Wanted: the lamination for a servo motor's rotor core, about 744,000 a year. The core is built as two packs, each 16 mm long, turned 3° against each other on the shaft. Each pack must hold together by itself before it is fitted.

All from the shaft's axis:
- Shaft: ground seat of 24.04; the packs are heated and dropped on.
- Magnets: ten to a pack, bonded on the outside, inner radius 27.5, each 33° wide on a 36° pitch. They need placing while the glue cures.
- Balancing: the finished rotor weighs 1 kg and must meet G2.5 at 6000 rpm. Nothing may be drilled out, because chips would stick to the magnets; epoxy putty of 2 g/cm³ is available.

The core carries the magnets' flux and up to 10.2 Nm.

The magnets fix the outside at 55 and the shaft fixes the bore at 24, which is 0.04 tight. In between I need places for the magnets, for balance and for holding the pack together. M400-50A sheet of 0.5 mm comes off a progressive die, 32 to a pack.

Ten nubs on the rim stand 0.7 high and 1.2 wide. The gap between magnets is 3° at radius 27.5, or 1.4 mm, so each magnet drops between two nubs with a little play for glue.

Balancing adds putty in ten holes of 5 at radius 21. One hole filled through a pack gives 0.63 g x 21 = 13 g mm, against the 4 g mm that G2.5 leaves. The holes lie under the middle of each pole, where the flux parts to both sides and misses them least. Five half-sheared dimples at radius 17, between the holes, clinch the sheets.

CAD program (CadQuery, mm):

```python
"""Rotor sheet. Under each pole is a hole for balancing putty"""

import math
import cadquery as cq

CORE_SEAT_D = 24
SHEET_T = 0.5
DIMPLE_D = 2
DIMPLE_H = 0.25
POLES = 10
CORE_D = 55
NUB_H = 0.7
NUB_W = 1.2
ROTOR_DIMPLE_R = 17
BALANCE_R = 21
BALANCE_D = 5


def polar(radius, angle):
    return radius * math.cos(math.radians(angle)), radius * math.sin(math.radians(angle))


ROTOR_DIMPLES = [polar(ROTOR_DIMPLE_R, (2 * k + 0.5) * 360 / POLES) for k in range(POLES // 2)]
BALANCE_HOLES = [polar(BALANCE_R, 360 * k / POLES) for k in range(POLES)]


def interlocks(sheet, spots, pierced):
    """Half-sheared dimples, a pit below and a peg above. The sheet that ends a pack has holes there, so that the packs part in the die."""
    dimples = cq.Workplane("XY").pushPoints(spots).circle(DIMPLE_D / 2)
    if pierced:
        return sheet.cut(dimples.extrude(SHEET_T))
    pits = dimples.extrude(DIMPLE_H)
    return sheet.cut(pits).union(pits.translate((0, 0, SHEET_T)))


def rotor_sheet_blank():
    # nubs that place the magnets
    nubs = (
        cq.Workplane("XY")
        .polarArray(CORE_D / 2, 180 / POLES, 360, POLES)
        .rect(2 * NUB_H, NUB_W)
        .extrude(SHEET_T)
        .edges("|Z")
        .fillet(0.3)
    )
    return cq.Workplane("XY").circle(CORE_D / 2).extrude(SHEET_T).union(nubs)


last = False

sheet = (
    rotor_sheet_blank()
    .faces(">Z")
    .workplane(origin=(0, 0, 0))
    .hole(CORE_SEAT_D)
    .faces(">Z")
    .workplane(origin=(0, 0, 0))
    .pushPoints(BALANCE_HOLES)
    .hole(BALANCE_D)
)

result = interlocks(sheet, ROTOR_DIMPLES, last)
```
